Our pipe tool measures distance with a wheel that is sprung against the wall. You design the arm.

It hinges on a 5 mm pin, 33 mm from the pipe's axis, between lugs 20.2 mm apart. A flat face 8 mm ahead of the pin is there to stop it, flat along the pipe and at 50° outward. The wheel, 32 mm across and 8 wide, must reach the wall in bores of 102 and 154 mm. Its axle runs in two flanged bearings, 9 mm outside and 4 wide.

A torsion spring round the hinge pin, 14.8 mm across and 13.5 long, pushes the arm out with one leg, for 6 to 8 N at the wheel. A round sensor cap sits over the axle on one side, with two M2 screws 7.3 mm either side of the axle. Two 1.4 mm leads run to it along the arm and need tying. Seawater; ten a year.

The arm is milled from one block of 316. Hinge bore and bearing seat are cut in one set-up, so wheel and hinge stay parallel.

With 62 mm between the bores, the arm lies at 27° on the large wall and at 2° on the small one. That leaves only 2 mm of wheel travel before the inner stop.

The stops are two corners of the heel, which meet the flat face at 0 and 50°. Between them the boss has a 7 mm radius and clears that face by 1 mm.

The body is 20 mm wide and 8 thick, with three slots cut through its thickness. The first, 15.6 wide, holds the spring, and the bridge behind it takes the spring's leg. The middle window lets the leads be laced on. The last, 10 wide, gives the wheel 1 mm a side between two 5 mm cheeks, which hold the bearings in 9.03 mm seats. The rounded end has a 9.5 mm radius, so the wheel stands 6.5 mm proud of it.

The model, in CadQuery:

```python
"""Odometer arm."""

from math import acos, atan2, cos, degrees, hypot, radians, sin
import cadquery as cq

RUNNING = 0.03
HINGE_H = 12
HINGE_PIN = 5
BASE_T = 4
ARM_L, ARM_W, ARM_T, ARM_BOSS, ARM_END, ARM_LUG, ARM_BLEND = 62, 20, 8, 7, 9.5, 4, 5.5
ARM_OPEN, ARM_SHUT = 50, 0
ARM_SLOT, ARM_BRIDGE, WINDOW_FROM, WINDOW_TO, ARM_WINDOW, WHEEL_SLOT, ARM_CORNER = 15.6, 10, 14, 29, 9, 10, 2.5
WHEEL_D = 32
BEARING_D = 9
COVER_SCREW_AT = 7.3
BEARING_SEAT = BEARING_D + RUNNING


def polar(r, angle, centre=(0, 0)):
    return centre[0] + r * cos(radians(angle)), centre[1] + r * sin(radians(angle))


def touching(point, r, side, centre=(0, 0)):
    """The angle on a circle at which a tangent from the point touches it."""
    x, y = point[0] - centre[0], point[1] - centre[1]
    return degrees(atan2(y, x) + side * acos(r / hypot(x, y)))


def heel(stop, hub, lug, opened, shut):
    """The two corners of a lever's heel that meet a face `stop` ahead of its pivot, open and shut."""
    reach, lean = hypot(stop, lug), degrees(atan2(lug, stop))
    outer, inner = polar(reach, 180 - opened - lean), polar(reach, 180 - shut + lean)
    return outer, touching(outer, hub, 1), touching(inner, hub, -1) % 360, inner


def lever_root(stop, hub, lug, opened, shut, root, height):
    """The side view of a lever from its heel to x = root."""
    outer, first, last, inner = heel(stop, hub, lug, opened, shut)
    under = (root, -height / 2)
    start, end = touching(inner, hub, 1) % 360, touching(under, hub, -1) % 360
    return (
        cq.Workplane("XY")
        .moveTo(*under)
        .lineTo(root, height / 2)
        .lineTo(*outer)
        .lineTo(*polar(hub, first))
        .threePointArc(polar(hub, (first + last) / 2), polar(hub, last))
        .lineTo(*inner)
        .lineTo(*polar(hub, start))
        .threePointArc(polar(hub, (start + end) / 2), polar(hub, end))
        .close()
    )


def arm_body():
    root = lever_root(HINGE_H - BASE_T, ARM_BOSS, ARM_LUG, ARM_OPEN, ARM_SHUT, ARM_BRIDGE, ARM_T)
    bar = cq.Workplane("XY").box(ARM_L, ARM_T, ARM_W, centered=(False, True, True))
    end = cq.Workplane("XY").moveTo(ARM_L, 0).circle(ARM_END).extrude(ARM_W / 2, both=True)
    return (
        root.extrude(ARM_W / 2, both=True)
        .union(bar)
        .union(end)
        .edges("|Z")
        .filter(lambda e: e.Center().x > ARM_L / 2 and abs(abs(e.Center().y) - ARM_T / 2) < 0.01)
        .fillet(ARM_BLEND)
    )


def arm_slot(start, end, width):
    return (
        cq.Workplane("XZ", origin=((start + end) / 2, 0, 0))
        .rect(end - start, width)
        .extrude(ARM_W, both=True)
        .edges("|Y")
        .fillet(ARM_CORNER)
    )


COVER_SCREWS = [(0, side * COVER_SCREW_AT) for side in (-1, 1)]

arm = arm_body()

# Seen along y: room for the spring, the window, and room for the wheel.
spans = [(-ARM_BRIDGE - ARM_CORNER, ARM_BRIDGE, ARM_SLOT), (WINDOW_FROM, WINDOW_TO, ARM_WINDOW), (ARM_L - WHEEL_D / 2 - 3, ARM_L + WHEEL_D / 2, WHEEL_SLOT)]
for start, end, width in spans:
    arm = arm.cut(arm_slot(start, end, width))

hinge_hole = cq.Workplane("XY").circle(HINGE_PIN / 2).extrude(ARM_W, both=True)
bearing_hole = cq.Workplane("XY").moveTo(ARM_L, 0).circle(BEARING_SEAT / 2).extrude(ARM_W, both=True)
screw_holes = (
    cq.Workplane("XY", origin=(ARM_L, 0, -ARM_W / 2))
    .pushPoints(COVER_SCREWS)
    .circle(2 / 2)  # M2
    .extrude(ARM_W / 2)
)

result = arm.cut(hinge_hole).cut(bearing_hole).cut(screw_holes)
```
